- A dark knee detail on the front of a white toy robot's left leg. It should look like a round joint.
- Datum: x from the robot's centre plane, z from the floor, in mm.
- It lies in a recess 0.6 deep that follows the curved leg. The recess's corners are at (17.65, 48.05), (32.1, 49.35), (29.9, 59.95) and (17.85, 58.75). The lower two have 0.65 radii, the upper two 3.75.
- Two 2.4 holes pass straight from front to back at (20.8, 51.6) and (28.4, 52.6). Behind each is a flat seat 5 across, on a thicker spot of the shell: along the hole it lies about 2.0 behind the recess's floor at the first and 2.8 at the second.
- The shell is ABS, 1.0 thick under the recess.
- Children pick at its edges with their fingernails. The colour must not scratch off.
- 100,000 a year.

The colour has to go right through, so this is a separate black ABS moulding rather than paint.

Its outline leaves 0.15 mm to the recess all round. The underside follows the leg with 0.05 mm to spare. The plate is about 1.35 mm thick and stands 0.8 mm proud, so its lower edge is buried and gives a nail little to lift.

A stepped round boss rises about 1.7 mm above the plate and makes the joint. It is tilted to suit the slope of the leg.

Two 2.2 mm pegs go through the holes, and heat forms their ends into heads 4.0 mm wide and 0.9 mm high. That needs no screws or glue on the visible side. As moulded, each peg runs 3.1 mm past its seat, which is the volume of the head: 0.9 x (4.0 / 2.2)² = 3.0 mm, plus a little.

The part in build123d (millimetres):

```python
"""Left knee plate."""

import math
from bisect import bisect
from collections import namedtuple
from functools import cache
from itertools import accumulate
from build123d import *

FRONT = -1
WALL = 1.6
DRAFT = 0.75
LEAN = math.tan(math.radians(2))  # draft of the sculpted skins at their rim
SLOPE = math.tan(math.radians(DRAFT))
ON_FLOOR = (Align.CENTER, Align.CENTER, Align.MIN)
Row = namedtuple("Row", "z w front rear n n_rear rise cleft x fall", defaults=(2, 2, 0, 0, 0, 0))
RECESS, TRIM_GAP = 0.6, 0.05
PEG_D = 2.2
PEG_SEAT_D = 5.0
STAKE_D = 4.0
STAKE_H = 0.9
SKIRT_Z, NECK_Z = 5.0, 155.3
PLINTH = (Row(SKIRT_Z, 55.2, 49.5, 44.5, 3.1, 2, 0, 8, 0, -SLOPE), Row(6.5, 55.6, 50, 45, 3.1, 2, 0, 8), Row(14, 55.6, 50, 45, 3.1, 2, 0, 8),
          Row(20, 55.3, 49.6, 44.7, 3.1, 2, 0, 8), Row(21.5, 54.5, 48.9, 44, 3.1, 2, 0, 8), Row(22.2, 52, 47.6, 42.4, 3.15, 2, 0, 8.5))
LEGS = (PLINTH[-1], Row(30, 50.5, 46, 40.6, 3.2, 2, 1, 8.3), Row(38, 48.2, 42.6, 38.4, 3.25, 2, 2.5, 7), Row(44, 46.2, 39.8, 36.8, 3.2, 2, 4, 5.8),
        Row(50, 44.7, 38.8, 35.4, 3.05, 2, 8, 5.3), Row(57.8, 43, 38.2, 33.8, 3, 2.05, 13, 4.8), Row(59.3, 42.3, 37.6, 33.2, 3, 2.05, 13, 4.6), Row(60.2, 40.5, 35.7, 31.6, 2.95, 2.1, 13, 3.6))
BELT = (LEGS[-1], Row(66, 39.7, 35.3, 30.8, 2.9, 2.3, 12.7, 2.6), Row(70.5, 38.9, 35, 30, 2.85, 2.5, 12.3, 1.6), Row(72, 38, 34.4, 29.4, 2.8, 2.6, 12, 1))
BELLY = (BELT[-1], Row(73.8, 38.5, 36.8, 29.7, 2.6, 2.65, 11, 0.3), Row(79.5, 39.3, 40.2, 30, 2.35, 2.8, 8.5), Row(90, 40.1, 42.8, 30, 2.25, 3, 5.5),
         Row(100, 40.2, 43.2, 30, 2.25, 3, 3.5), Row(107.5, 39.7, 42.2, 30, 2.32, 3, 3))
CHEST = (BELLY[-1], Row(109.5, 40.3, 42.5, 30, 2.46, 3, 2.8), Row(115, 40.6, 42.7, 30, 2.68, 3, 1.5), Row(126, 40.6, 42.7, 30, 2.8, 3), Row(136, 40, 41.8, 29.5, 2.75, 3),
         Row(144, 38.2, 39.3, 28.5, 2.6, 2.8), Row(149, 35.2, 34.5, 27, 2.45, 2.5), Row(151.8, 30, 28.5, 24.4, 2.25, 2.2), Row(153.2, 25.4, 25, 22, 2.1, 2.1),
         Row(NECK_Z, 24.6, 24, 21, 2.1, 2.1, 0, 0, 0, SLOPE))
BODY = (PLINTH, LEGS, BELT, BELLY, CHEST)
KNEE = ((17.8, 48.2, 0.5), (31.9, 49.5, 0.5), (29.8, 59.8, 3.6), (18, 58.6, 3.6))  # x, z and radius of each corner
KNEE_H, KNEE_BOSS, KNEE_BOSS_D, KNEE_PEGS = 0.8, (24.7, 54.3), 7.6, [(20.8, 51.6), (28.4, 52.6)]


@cache
def flow(rows):
    """Close rows on smooth curves that pass through the given ones and never overshoot them."""
    steps = [math.hypot(b.z - a.z, max(abs(v - u) for u, v in zip(a[1:4], b[1:4]))) for a, b in zip(rows, rows[1:])]
    rates = [[(v - u) / h for u, v in zip(a, b)] for a, b, h in zip(rows, rows[1:], steps)]
    inner = [[3 * (g + h) * p * q / ((g + 2 * h) * q + (2 * g + h) * p) if p * q > 0 else 0 for p, q in zip(a, b)] for a, b, g, h in zip(rates, rates[1:], steps, steps[1:])]
    slopes, out = [rates[0], *inner, rates[-1]], []
    for k, h in enumerate(steps):
        count = math.ceil(h / 0.15)
        for t in (i / count for i in range(count)):
            out.append(Row(*((1 + 2 * t) * (1 - t) ** 2 * a + t * (1 - t) ** 2 * h * p + t * t * (3 - 2 * t) * b + t * t * (t - 1) * h * q
                             for a, b, p, q in zip(rows[k], rows[k + 1], slopes[k], slopes[k + 1]))))
    return (*out, rows[-1])


def between(rows, marks, mark):
    """The row at which a rising list of marks, one for each row, reaches mark."""
    k = min(max(bisect(marks, mark), 1), len(rows) - 1)
    t = (mark - marks[k - 1]) / (marks[k] - marks[k - 1])
    return Row(*(a + (b - a) * t for a, b in zip(rows[k - 1], rows[k])))


@cache
def levels(zones, inset=0):
    """The rows of a whole skin and their heights, inset by a wall (or raised, if that is negative)."""
    rows = [zones[0][0], *(row for zone in zones for row in flow(zone)[1:])]
    heights = [row.z for row in rows]
    if inset:
        low, high, pick, out = heights[0] + max(inset, 0), heights[-1] - max(inset, 0), min if inset > 0 else max, []
        for z in (low, *(z for z in heights[::2] if low + 0.02 < z < high - 0.02), high):
            near = [(q, math.copysign(math.sqrt(max(inset ** 2 - (q.z - z) ** 2, 0)), inset)) for q in rows[bisect(heights, z - abs(inset)):bisect(heights, z + abs(inset))]]
            w, front, rear = (pick(q[i] - t for q, t in near) for i in (1, 2, 3))
            if min(w, front, rear) > 0.5:
                out.append(between(rows, heights, z)._replace(w=w, front=front, rear=rear))
        rows = [out[0]._replace(fall=rows[0].fall), *out[1:-1], out[-1]._replace(fall=rows[-1].fall)]
    return rows, [row.z for row in rows]


def spot(row, angle, side):
    """A point of a row: angle runs from 0 at the +x rim over the centre line to pi."""
    depth, n = (row.front, row.n) if side == FRONT else (row.rear, row.n_rear)
    c, s = math.cos(angle), abs(math.sin(angle))
    k = (abs(c) ** n + s ** n) ** (-1 / n)
    x = (row.w - LEAN * depth * s * k) * c * k
    y = (depth - row.cleft * (1 if side == FRONT else 0.5) * math.exp(-abs(x) / 9)) * s * k
    return Vector(row.x + x, side * y, row.z + row.rise * abs(x) / row.w - row.fall * y)


def skin_y(zones, x, z, side=FRONT, inset=0):
    """Where a line along y meets the skin."""
    rows, heights = levels(zones, inset)
    level = z
    for _ in range(4):
        row, low, high = between(rows, heights, level), 0, math.pi
        for _ in range(18):
            point = spot(row, (low + high) / 2, side)
            low, high = ((low + high) / 2, high) if point.X > x else (low, (low + high) / 2)
        level += z - point.Z
    return point.Y


def stations(rows, step, bend=0):
    """Rows at even steps along the profile, closer where it bends."""
    moves = [(b.z - a.z, b.w - a.w, b.front - a.front) for a, b in zip(rows, rows[1:])]
    ways = [Vector(move).normalized() for move in moves]
    turns = [(b - a).length for a, b in zip(ways, [*ways[1:], ways[-1]])]
    marks = [0, *accumulate(math.hypot(*move) + bend * sum(turns[max(k - 8, 0):k + 9]) / 17 for k, move in enumerate(moves))]
    count = max(2 * round(marks[-1] / step / 2), 10) - 1
    count += 2 * (count % 10 == 7)  # at these counts the loft is a plain cubic
    return [between(rows, marks, marks[-1] * k / count) for k in range(count + 1)]


def lofted(runs, side):
    """A solid on one side of the plane y = 0 through runs of rows, with a crease where two runs meet."""
    cleft = any(row.cleft or row.rise for run in runs for row in run)
    spans, count = (((0, math.pi / 2), (math.pi / 2, math.pi)), 10) if cleft else (((0, math.pi),), 14)

    def curve(row, start, end):
        angles, nudge = [start + (end - start) * k / count for k in range(count + 1)], (end - start) / count / 200
        ways = [(spot(row, start + nudge, side) - spot(row, start, side)) * 200, (spot(row, end, side) - spot(row, end - nudge, side)) * 200]
        return Edge.make_spline([spot(row, a, side) for a in angles], ways, parameters=list(range(count + 1)), scale=False)

    faces = [Shell.make_loft([Wire([curve(row, *span)]) for row in run]).face() for run in runs for span in spans]
    rim = [edge for face in faces for edge in face.edges() if abs((edge @ 0.5).Y) < 1e-4]
    for row in (runs[0][0], runs[-1][-1]):
        for span in spans:
            edge = curve(row, *span)
            corners = [edge @ 1, Vector(row.x, 0, row.z), edge @ 0] if cleft else [edge @ 1, edge @ 0]
            lines = [Edge.make_line(a, b) for a, b in zip(corners, corners[1:])]
            faces.append(Face(Wire([edge, *lines])))
            rim += [line for line in lines if abs((line @ 0.5).Y) < 1e-4]
    solid = Solid(Shell([*faces, Face(Wire.combine(rim, 1e-4)[0])]))
    return solid.fix()


@cache
def hull(zones, side, inset=0, span=None, step=3.5):
    """One half of a sculpted skin as a solid; inset by a wall, and only between two heights if span is given."""
    if not inset and not span:
        return lofted([stations(flow(zone), step + 1, 7) for zone in zones], side)
    rows = [row for row in levels(zones, inset)[0] if not span or span[0] <= row.z <= span[1]]
    return lofted([stations(rows, step)], side)


def facing(y):
    """The plane at y on which x and z are drawn."""
    return Plane.XZ.offset(-y)


def prism(sketch, y0=-70, y1=0):
    """An outline in x and z, drawn from y0 to y1."""
    return Solid.extrude(facing(y0) * sketch.face(), (0, y1 - y0, 0))


def post(x, z, d, y0, y1, draft=0.6):
    """A round post or hole of diameter d at y0 that widens toward y1."""
    plane, length = Plane((x, y0, z), z_dir=(0, y1 - y0, 0)), abs(y1 - y0)
    return Solid.make_cone(d / 2, d / 2 + length * math.tan(math.radians(draft)), length, plane) if draft else Solid.make_cylinder(d / 2, length, plane)


def plaque(corners, grow=0):
    """A polygon with a radius at each corner."""
    with BuildSketch() as sketch:
        Polygon(*[corner[:2] for corner in corners], align=None)
        for x, y, *radius in corners:
            if radius:
                fillet(sketch.vertices().sort_by_distance((x, y, 0))[0], radius[0])
        if grow:
            offset(amount=grow)
    return sketch.sketch


def seat_y(zones, x, z):
    """The level of the flat seat on which a peg is staked."""
    r = PEG_SEAT_D / 2
    return round(max(skin_y(zones, x + r * math.cos(k * math.pi / 4), z + r * math.sin(k * math.pi / 4), FRONT, WALL) for k in range(8)) + 0.4, 1)


def pegs(zones, places, staked, root, seat=None):
    """The pegs of a piece of trim, as staked or as moulded; root is the inset at which they begin, and seat the level on which they are staked."""
    out = []
    for x, z in places:
        y, start = seat or seat_y(zones, x, z), skin_y(zones, x, z, FRONT, root) - 3
        if staked:
            out.append(post(x, z, PEG_D, y, start) + post(x, z, STAKE_D, y, y + STAKE_H, 0))
        else:
            tip = STAKE_H * (STAKE_D / PEG_D) ** 2 + 0.1
            out.append(post(x, z, PEG_D - 2 * tip * math.tan(math.radians(0.6)), y + tip, start))
    return out


THIGHS = (24, 57)


@cache
def knee_plate(staked):
    x, z = KNEE_BOSS
    top, skin = skin_y(BODY, x, z, FRONT, -KNEE_H), hull(BODY, FRONT, -KNEE_H, THIGHS)
    slant = (skin_y(BODY, x + 2, z) - skin_y(BODY, x - 2, z)) / 4
    with BuildPart() as plate:
        add(prism(plaque(KNEE)) & skin)
        with Locations(Plane((x, top + 1.2, z), z_dir=(slant, -1, 0.15))):
            Cone(KNEE_BOSS_D / 2 + 0.8, KNEE_BOSS_D / 2 - 0.7, 2.2, align=ON_FLOOR)
            with Locations((0, 0, 2.2)):
                Cone(2.2, 1.3, 0.7, align=ON_FLOOR)
        add(hull(BODY, FRONT, RECESS - TRIM_GAP, THIGHS), mode=Mode.SUBTRACT)
        add([peg & hull(BODY, FRONT, -0.2, THIGHS) for peg in pegs(BODY, KNEE_PEGS, staked, RECESS)])
    return plate.part


staked = True

result = knee_plate(staked)
```
